Chips that fly back over a mitre saw's fence have to be caught by this funnel and led into a polypropylene dust duct on the tilting arm. Measured forward from the inner end of the duct's socket, on the duct's axis, the socket is 15 mm deep and about 42 mm wide, from 17 mm below the axis to 21 mm above, with 7 mm corners; the blade's teeth come back to 99 mm, and a 28 mm wide chute on the sliding head enters from above and in front, back to 45 mm. The head's case above the chute is 32 mm wide and comes down to 23 mm above the axis at 87 mm forward. The funnel tilts 48° each way about a line 77 mm below the duct's axis, over two fixed cheeks that reach 51 mm from that line and 38 mm forward, and a fixed cover that reaches 38 mm from it and 57 mm forward. It also turns with the saw's table about an upright axis 165 mm forward, and at up to 45° of turn and 45° of tilt together it must clear the fence, whose rear rib stands 12 mm above the tilt line, 24 to 30 mm behind that axis, and whose wall stands 28 mm above that line, up to 7 mm behind the axis; it meets only chips and moving air, and 20,000 are wanted a year.

The funnel should open as wide and as near the blade as it can. I end it at 87 mm, 12 mm short of the teeth, with a mouth 56 mm wide and 64 mm high over a 1 mm lip that stiffens the edge. The fence allows no more: at 45° of turn and tilt the side of the lip passes 1.2 mm behind the fence's wall, and its lower corner only 0.6 mm above the rear rib. A casting and a moulding can use up 0.6 mm between them, and one good saw doesn't vouch for 20,000. So the lip must be left off round the two lower corners, which leaves 1.6 mm above the rib; check both gaps on the first saws.

The fixed cheeks and cover shape the underside. Where the cheeks end, the floor is still 55 mm from the tilt line, 4 mm clear of them. Up to 56 mm forward the floor drops only to 33 mm below the duct's axis, which is 44 mm from the tilt line and clears the cover at every tilt. Beyond it the floor drops further to catch the low chips. The neck follows the socket over its full 15 mm, so it can be welded in.

A slot in the roof, 34 mm wide, runs from the mouth back to 36 mm. The chute enters it with at least 2 mm to spare each side and 9 mm at the end. The head's case dips 1 mm below the top of the lip there, with 1 mm to spare each side, so the slot can't be narrower.

With no load to carry, polypropylene with a 2.3 mm wall, just under 2 mm where the floor is steep, is enough. The section only grows toward the mouth, so one core draws out forward.

CAD program (FreeCAD, mm):

```python
"""Hood: the funnel, standing on its neck. z runs forward from the inner end of the socket, y is up and x across."""

import math
import FreeCAD as App
import Part
from FreeCAD import Vector

DRAFT = 1

HOOD_ROWS = [(0, 21, -17, 21), (15, 21.25, -17.25, 21.25), (32, 23, -17.6, 21.5), (56, 25, -33, 22), (87, 27, -39, 23)]  # along, half width, bottom, top
HOOD_LIP = 1


def rounded(x0, y0, x1, y1, r, z):
    """The outline of a rectangle with round corners, at height z."""
    k = r * (1 - math.sqrt(0.5))

    def line(a, b):
        return Part.LineSegment(Vector(*a, z), Vector(*b, z)).toShape()

    def arc(a, b, c):
        return Part.Arc(Vector(*a, z), Vector(*b, z), Vector(*c, z)).toShape()

    return Part.Wire([
        line((x0, y1 - r), (x0, y0 + r)),
        arc((x0, y0 + r), (x0 + k, y0 + k), (x0 + r, y0)),
        line((x0 + r, y0), (x1 - r, y0)),
        arc((x1 - r, y0), (x1 - k, y0 + k), (x1, y0 + r)),
        line((x1, y0 + r), (x1, y1 - r)),
        arc((x1, y1 - r), (x1 - k, y1 - k), (x1 - r, y1)),
        line((x1 - r, y1), (x0 + r, y1)),
        arc((x0 + r, y1), (x0 + k, y1 - k), (x0, y1 - r)),
    ])


def hood_body(wall):
    sections = [
        rounded(wall - w, z0 + wall, w - wall, z1 - wall, max(7, 5.5 + x / 10) - wall, x)
        for x, w, z0, z1 in HOOD_ROWS
    ]
    return Part.makeLoft(sections, True, True)


def hood_rim(depth=5, r=15):
    mouth, half, bottom, top = HOOD_ROWS[-1]
    half, bottom, top = half + HOOD_LIP, bottom - HOOD_LIP, top + HOOD_LIP
    lean = depth * math.tan(math.radians(DRAFT))
    sections = [
        rounded(-half, bottom, half, top, r, mouth),
        rounded(lean - half, bottom + lean, half - lean, top - lean, r - lean, mouth - depth),
    ]
    return Part.makeLoft(sections, True, True)


def chute_opening():
    z0, z1 = HOOD_ROWS[-1][0] + 1, 36
    lean = (z0 - z1) * math.tan(math.radians(DRAFT))
    sections = []
    for z, inset in [(z0, 0), (z1, lean)]:
        x, y = 34 / 2 - inset, 15 / 2 - inset
        sections.append(Part.makePolygon([
            Vector(-x, 22.5 - y, z),
            Vector(x, 22.5 - y, z),
            Vector(x, 22.5 + y, z),
            Vector(-x, 22.5 + y, z),
            Vector(-x, 22.5 - y, z),
        ]))
    return Part.makeLoft(sections, True, True)


def make_hood():
    hood = hood_body(-0.02).fuse(hood_rim()).removeSplitter()
    hood = hood.cut(hood_body(2.3))
    return hood.cut(chute_opening())  # the chute runs in here


result = make_hood()
Part.show(result)
```
